- Carries torque from the last gear of an arm joint to two side links, one at each end. The same shaft serves shoulder and elbow.
- Positions run along the axis from the joint's middle plane.
- Gear: from −7 to 2.5, bore 9 mm. Peak torque from the motor 4.7 N·m, in both directions. At the shoulder a closed brake holds up to 6.9 N·m against a push on the arm, and the spring, which is pegged into the gear, adds up to 1.0 N·m.
- Bearings: 8 mm bore, 5 mm wide, from 23 to 28 on each side; inner rings 10.6 mm across. A loose sleeve fills the space between the gear and the bearing on the minus side.
- Links: square sockets of 6 mm with corner radii of 1 mm, 5 mm deep, whose floors are drawn against the shaft's ends at −35 and 35. No play is wanted.
- At the shoulder a coil spring surrounds the shaft between 2.5 and 22.8. Its inside is 15.8 mm, narrowing to 13.2 mm beside the gear.
- Quantity: 40 a year.

The worst load is a push on the arm while the shoulder's brake is closed: 6.9 + 1.0 = 7.9 N·m. Should one link take it all, a 5.96 mm square sees about 7,900 / (0.208 × 5.96³) = 179 MPa in torsion. That suits 42CrMo4, turned from both ends.

The squares are milled on 7.2 mm ends, so their corners are rounded off and clear the radii in the sockets' corners by about 0.02 mm. On 7.5 mm ends their edges would overlap those radii by about 0.02 mm, and the links would not go on freely.

The squares are 0.04 mm under the sockets, and an M3 thread in each end lets a screw draw the link home. The screw does not take out the play, which would let a link turn about 0.6° each way, so the squares are fitted with retaining compound. It is put into the sockets, not on the shaft, so that the links don't push it back into the bearings, and the joint rests until it has cured. A medium-strength grade lets the links be pulled off again for repair.

The gear sits on 8.98 mm with a 3 × 3 × 8 key and stops against a 12 mm shoulder. Beyond 8.5 mm the shaft grows to 14 mm. Both diameters stay inside the spring, 12 mm where it narrows to 13.2 and 14 mm where it opens to 15.8. A short 10.4 mm step then meets the bearing, so only the inner ring is touched.

The other side stays at 8 mm, and gear and sleeve slide on from there. The bearing seats are ground in line.

The part in CadQuery (millimetres):

```python
"""Output shaft."""

import cadquery as cq

EDGE = 0.3
SLIP = 0.02
PITCH = {1.6: 0.35, 2: 0.4, 3: 0.5, 4: 0.7, 5: 0.8}
OUTPUT_GEAR_BORE = 9
SQUARE, SQUARE_X = 6, (29.7, 35)
SHAFT_SQUARE = SQUARE - 2 * SLIP  # retaining compound fills the play
OUTPUT_SHAFT = [(7.2, -SQUARE_X[1], -SQUARE_X[0]), (8, -SQUARE_X[0], -6.8), (OUTPUT_GEAR_BORE - SLIP, -6.8, 2.5), (12, 2.5, 8.5), (14, 8.5, 22.5), (10.4, 22.5, 23), (8, 23, SQUARE_X[0]), (7.2, *SQUARE_X)]  # ends of 7.2: the squares clear the radii in the sockets' corners
OUTPUT_KEY = (3, 8)
OUTPUT_KEY_SEAT = 2.7
OUTPUT_KEY_X = -2


def half_section(outside, edge=EDGE):
    """The corners (r, z) of a turned piece, from its steps (diameter, from, to); outer corners are chamfered."""
    plain = [(d / 2, z) for d, *ends in outside for z in ends] + [(0, outside[-1][2]), (0, outside[0][1])]
    corners = []
    for before, here, after in zip(plain[-1:] + plain, plain, plain[1:] + plain[:1]):
        corner = cq.Vector(*here)
        come, go = corner - cq.Vector(*before), cq.Vector(*after) - corner
        size = round(min(edge, 0.3 * come.Length, 0.3 * go.Length), 2)
        if here[0] and size and come.cross(go).z > 0:
            corners += [(corner - come.normalized() * size).toTuple()[:2], (corner + go.normalized() * size).toTuple()[:2]]
        else:
            corners.append(here)
    return corners


def turned(corners):
    return cq.Workplane("XZ").polyline(corners).close().revolve(360, (0, 0, 0), (0, 1, 0))


def tapped(d, depth):
    """A blind thread, drilled two pitches deeper."""
    core, drilled = (d - PITCH[d]) / 2, depth + 2 * PITCH[d]
    return turned([(0, 0), (0, -drilled - 0.36 * core), (core, -drilled), (core, -depth), (d / 2, -depth), (d / 2, 0)])


def key_seat(key, seat, at, tight=SLIP):
    """The cutter of a parallel key's seat (DIN 6885, P9), which looks toward +X."""
    plane = cq.Plane(origin=(seat, 0, at), xDir=(0, 0, 1), normal=(1, 0, 0))
    return cq.Workplane(plane).slot2D(key[1], key[0] - tight).extrude(key[0])


SHAFT_END_TAP = 7

square = (
    cq.Workplane("XY", origin=(0, 0, SQUARE_X[0]))
    .circle(SQUARE)
    .rect(SHAFT_SQUARE, SHAFT_SQUARE)
    .extrude(SQUARE_X[1] - SQUARE_X[0])
)
tap = tapped(3, SHAFT_END_TAP).translate((0, 0, SQUARE_X[1]))

result = (
    turned(half_section(OUTPUT_SHAFT))
    .cut(key_seat(OUTPUT_KEY, OUTPUT_KEY_SEAT, OUTPUT_KEY_X))
    .cut(square)
    .cut(square.mirror("XY"))
    .cut(tap)
    .cut(tap.mirror("XY"))
)
```
